- Bright bowl behind the lens of a toy's searchlight. It also carries the bulb holder.
- Depths in mm behind the lamp shell's mouth.
- Shell: a round seat 25.6 across with a ledge at 3.1. Two opposite ribs, 1.2 wide, reach in to 12.0 from the axis. Behind the ledge the room is 23.7 across at 7.5 and 19.7 across at 17.
- Lens: its skirt ends at 2.0 and keeps this part in.
- Bulb holder: 11.0 across, front edge at 13.7, running back to 22.7.
- Bulb: 11 mm globe centred at 5.0, about 0.7 W. It is screwed in and out from the front, and the holder must not turn with it.
- Dry rooms. 100,000 a year.

A metallised finish gives the bright surface, and ABS takes it well, so I mould the bowl in ABS. It opens steadily from the neck to a 22 mm mouth, so it leaves a plain two-part mould. The wall is about 1 mm.

The rim is 25.4 mm across and 1 mm thick. It lies on the shell's ledge with 0.1 mm left under the lens skirt, so the lens traps it without screws.

At the back, an 11.1 mm neck surrounds the front 3.2 mm of the bulb holder. That leaves 0.05 mm all round for cement. A short taper ahead of the neck leads the bulb home.

Screwing in a bulb twists the whole bowl. Two notches in the rim, 1.4 mm wide, fit over the shell's 1.2 mm ribs and take that torque.

CAD program (build123d, mm):

```python
"""Reflector. A bowl whose rim is trapped behind the lens; its neck takes the bulb holder."""

import math
from build123d import *

SIDES = (1, -1)  # left, right
RIB_DRAFT = 0.6
GLUE_GAP = 0.1
PLAY = 0.2  # of a moulded running fit
LAMP_SEAT_R = 12.8
LAMP_SEAT_DEEP = 3.1
LENS_SKIRT = 2
REFLECTOR_KEY, REFLECTOR_KEY_R = 1.2, 12  # two ribs in the shell keep the reflector from turning with the bulb
REFLECTOR_WALL, REFLECTOR_DEEP, REFLECTOR_THROAT, REFLECTOR_NECK = 1, 11.5, 2.3, 3.2
E10_HOLDER_D = 11


def tan(degrees):
    return math.tan(math.radians(degrees))


def rib(length, thick, tip, root, at=(0, 0), turn=0, draft=RIB_DRAFT):
    """A moulded rib along X, length by thick at its tip, growing by its draft toward its root."""
    with BuildPart() as blade:
        for z in (tip, root):
            grown = 2 * abs(z - tip) * tan(draft)
            with BuildSketch(Plane.XY.offset(z)), Locations(at):
                Rectangle(length + grown, thick + grown, rotation=turn)
        loft(ruled=True)
    return blade.part


rim, neck, top = LAMP_SEAT_R - 0.1, (E10_HOLDER_D + GLUE_GAP) / 2, -LENS_SKIRT - 0.1
mouth, end = rim - 1.7, -REFLECTOR_DEEP - REFLECTOR_THROAT - REFLECTOR_NECK
with BuildPart() as bowl:
    with BuildSketch(Plane.XZ):
        with BuildLine():
            ThreePointArc((mouth, top), (mouth - 1.6, -7.2), (neck + 0.6, -REFLECTOR_DEEP))
            Polyline(
                (neck + 0.6, -REFLECTOR_DEEP), (neck, -REFLECTOR_DEEP - REFLECTOR_THROAT), (neck, end + 0.3), (neck + 0.3, end), (neck + 1.2, end),
                (neck + 1.4, -REFLECTOR_DEEP - 0.8)
            )
            ThreePointArc((neck + 1.4, -REFLECTOR_DEEP - 0.8), (mouth - 1.6 + REFLECTOR_WALL, -7.5), (mouth + 0.9, -LAMP_SEAT_DEEP))
            Polyline((mouth + 0.9, -LAMP_SEAT_DEEP), (rim, -LAMP_SEAT_DEEP), (rim, top), (mouth, top))
        make_face()
    revolve(axis=Axis.Z)
    add([rib(REFLECTOR_KEY + PLAY, 2, top, -LAMP_SEAT_DEEP, (0, side * (REFLECTOR_KEY_R + 0.92))) for side in SIDES], mode=Mode.SUBTRACT)

result = bowl.part
```
